Where a robot's harness begins to wind and unwind round a joint, its fixed end must be tied down so that the movement stops there. The part stands on a cast pad with two M3 threads 14 mm apart; the bundle, up to 10 mm thick, runs parallel to that pair, 16 mm to one side of it and with its centre at most 8 mm above the pad, and pulls with about 4 N at every swing. It works in a greased space under a cover, at two joints of each arm, so 6,000 are needed a year.

A flat plate is enough, because the bundle can lie directly on it. I cut it by laser from 1.5 mm DC01 and zinc plate it; nothing is bent.

It measures 24 by 32 mm with 4 mm corners, which keep sharp points away from the wires. Two 3.4 mm holes sit near one edge. The rest reaches out beside the pad, so a tie can be threaded round behind it.

The corners don't help where the bundle crosses the two 32 mm sides. The laser leaves these edges square, and they would chafe the wires at every swing. Before plating, I therefore have the blanks tumbled until every edge, in the slots too, is rounded by at least 0.3 mm.

Two slots, 9 by 3 mm, lie 12 mm apart on either side of the bundle's centre line. They hold the tie in place along the bundle and draw it down snugly round 10 mm.

With 4 N at 16 mm from the screws, bending through the two holes is 64 / 6.3, about 10 MPa. The sheet could be thinner for strength, but 1.5 mm stays flat in handling.

CAD program (FreeCAD, mm):

```python
"""Cable bracket. It lies on the pad at z = 0; the bundle runs along x over y = 0, and the screws are at y = 16."""

import FreeCAD as App
import Part
from FreeCAD import Vector

CLEAR = {3: 3.4, 4: 4.5, 5: 5.5, 6: 6.6, 8: 9, 10: 11, 12: 13.5}

BRACKET_BOLTS = (3, ((-7, 16), (7, 16)))
BRACKET_T = 1.5
EDGE_R = 0.3  # the least that tumbling leaves on every edge, so that none chafes the wires


def pierce(points, d):
    return [Part.makeCylinder(d / 2, BRACKET_T, Vector(x, y, 0)) for x, y in points]


def slots(points, length, width):
    a, r = length / 2, width / 2
    outline = Part.Wire([
        Part.LineSegment(Vector(-a, -r, 0), Vector(a, -r, 0)).toShape(),
        Part.Arc(Vector(a, -r, 0), Vector(a + r, 0, 0), Vector(a, r, 0)).toShape(),
        Part.LineSegment(Vector(a, r, 0), Vector(-a, r, 0)).toShape(),
        Part.Arc(Vector(-a, r, 0), Vector(-a - r, 0, 0), Vector(-a, -r, 0)).toShape(),
    ])
    slot = Part.Face(outline).extrude(Vector(0, 0, BRACKET_T))
    return [slot.translated(Vector(x, y, 0)) for x, y in points]


def cable_bracket_blank():
    blank = Part.makeBox(24, 32, BRACKET_T, Vector(-12, 5 - 16, 0))
    corners = [e for e in blank.Edges if abs(e.CenterOfMass.z - BRACKET_T / 2) < 0.01]
    blank = blank.makeFillet(4, corners)
    m, points = BRACKET_BOLTS
    return blank.cut(pierce(points, CLEAR[m]) + slots([(0, 6), (0, -6)], 6, 3))


piece = cable_bracket_blank()
rims = [e for e in piece.Edges if abs(e.CenterOfMass.z - BRACKET_T / 2) > BRACKET_T / 4]
result = piece.makeFillet(EDGE_R, rims)
Part.show(result)
```
